This gear takes the drive off a small motor in a flying toy and feeds two gear paths at once. Measured down from the motor's face, the knurled 1.0 mm shaft ends at 5.0 mm. A 72-tooth wheel runs 12.00 mm away, between 1.35 and 3.15 mm including its float. A 16-tooth idler runs 3.69 mm away, from 3.85 to 8.2 mm. Both are module 0.3, 20°, and their teeth are 0.07 mm thinner than full, for play; the wheel has a profile shift of -0.3, the idler none. A second large wheel passes below, and its top face can rise to 6.1 mm; it must not be touched. The motor is fitted with the gear already on, through a 3.5 mm hole. Torque is 0.64 mN m in hover and 1.7 mN m in a jam, at up to 34,000 rpm, greased. We need 200,000 a year.

The 12 mm centre distance fixes the tooth count: 2 x 12 / 0.3 = 80 teeth together, less 72, leaves 8. So few teeth are weak at the root, so I shift the profile by +0.3. That matches the wheel's -0.3 and keeps the centres.

The tips come to 3.18 mm and pass the 3.5 mm hole. A jam puts 1.7 / 1.2 = 1.4 N on the teeth, which is light for a 1.5 mm face.

The gear is 4.6 mm long and reaches from 1.0 to 5.6 mm below the motor. It covers the wheel fully and the idler over 1.75 mm, and stays 0.5 mm off the second wheel.

The bore is 0.98 mm for a press fit and is blind. The shaft meets a 0.6 mm floor, which sets the height without a gauge. Only 0.43 mm is left between bore and tooth roots, and our moulders fill that in PA6.

The part in CadQuery (millimetres):

```python
"""Pinion. Its bore is blind: it is pressed on until the motor's shaft meets the floor.
Z = 0 is the closed end, 5.6 mm below the motor's face, and Z points up to the motor."""

import math
import cadquery as cq

PIN_PRESS = 0.02
MODULE = 0.3
PINION_TEETH = 8
SHIFT = 0.3
PRESSURE_ANGLE = 20
PINION_L = 4.6
PINION_FLOOR = 0.6
MOTOR_SHAFT_D = 1
LEAD_IN = 0.12


def toothed(teeth, shift):
    """The outline of an involute spur gear with a tooth on +X."""
    angle, pitch = math.radians(PRESSURE_ANGLE), MODULE * teeth / 2
    base, root, tip = pitch * math.cos(angle), pitch - MODULE * (1.25 - shift), pitch + MODULE * (1 + shift)
    middle = (base + tip) / 2

    def involute(r):
        a = math.acos(min(base / r, 1))
        return math.tan(a) - a

    def half(r):
        return MODULE * (math.pi / 2 + 2 * shift * math.tan(angle)) / (2 * pitch) + involute(pitch) - involute(r)

    def point(r, a):
        return (r * math.cos(a), r * math.sin(a))

    step = 2 * math.pi / teeth
    outline = cq.Workplane("XY").moveTo(*point(root, -half(root)))
    for i in range(teeth):
        a = i * step
        outline = (
            outline
            .lineTo(*point(base, a - half(base)))
            .threePointArc(point(middle, a - half(middle)), point(tip, a - half(tip)))
            .lineTo(*point(tip, a + half(tip)))
            .threePointArc(point(middle, a + half(middle)), point(base, a + half(base)))
            .lineTo(*point(root, a + half(root)))
            .threePointArc(point(root, a + step / 2), point(root, a + step - half(root)))
        )
    return outline.close()


bore = MOTOR_SHAFT_D - PIN_PRESS
result = (
    toothed(PINION_TEETH, SHIFT)
    .extrude(PINION_L)
    .faces(">Z")
    .workplane(origin=(0, 0, PINION_L))
    .cskHole(bore, bore + 2 * LEAD_IN, 90, PINION_L - PINION_FLOOR)
)
```
